- A bright cover for the outer face of a hub motor, on a cart that follows shoppers indoors. It should look like a small spoked wheel.
- Datum: the motor's flat side cover, 140 mm across.
- On it stands a round boss, 100 mm in diameter and 11 mm high, with an M5 thread 8 mm deep in its centre.
- The tyre begins at 140 mm diameter and stands 2 mm above the datum.
- It turns with the wheel at up to 145 rpm and must run true to the eye. It carries neither weight nor drive torque, only knocks from shoes and other carts.
- Floors are washed; hands touch it during cleaning.
- Quantity: 200 a year.

Running true decides the shape. The cap is a dish with a 100.2 mm bore that pilots on the boss with 0.1 mm of play all round, and one M5 screw in the middle holds it. Its 3 mm web seats on the boss's face, which leaves the rim 0.5 mm off the motor's cover, so it can't rock on two faces.

It is turned from a 6061-T6 slug in two chuckings, as bore and outside are round. The rim is 134 mm across, 3 mm clear of the tyre all round. It slopes from 6 mm high at the edge to 13.5 mm at the face, so a shoe glances off.

Three windows milled through the web leave three 4 mm spokes and an 18 mm hub. Their corners have 3.5 mm radii for the cutter. Tumbling breaks the edges by 0.2 mm for the hands that clean it, and anodising keeps it bright on washed floors.

CAD program (CadQuery, mm):

```python
"""Wheel cap. Bright dish with three spokes, piloted on the motor's boss.

z = 0 is the foot of the rim, 0.5 mm above the motor's side cover; z points away from the motor.
"""

import cadquery as cq

CAP_D = 134
CAP_BORE = 100
CAP_H = 13.5
CAP_WEB = 3
CAP_SPOKE = 4
CAP_HUB = 18


def cap_windows():
    spokes = (
        cq.Workplane("XY")
        .polarArray(CAP_D / 2, 0, 360, 3)
        .rect(CAP_D - CAP_HUB / 2, CAP_SPOKE)
        .extrude(CAP_H)
    )
    return (
        cq.Workplane("XY")
        .circle(CAP_BORE / 2 - 1.5)
        .circle(CAP_HUB / 2)
        .extrude(CAP_H)
        .cut(spokes)
        .edges("|Z")
        .fillet(3.5)
    )


bore = CAP_BORE / 2 + 0.1
result = (
    cq.Workplane("XZ")
    .polyline([(0, CAP_H - CAP_WEB), (bore, CAP_H - CAP_WEB), (bore, 0.5), (bore + 0.5, 0), (CAP_D / 2, 0), (CAP_D / 2, 6), (bore + 4, CAP_H), (0, CAP_H)])
    .close()
    .revolve(360, (0, 0, 0), (0, 1, 0))
    .cut(cap_windows())
    .faces(">Z")
    .workplane(origin=(0, 0, CAP_H))
    .hole(5.5)
)
```
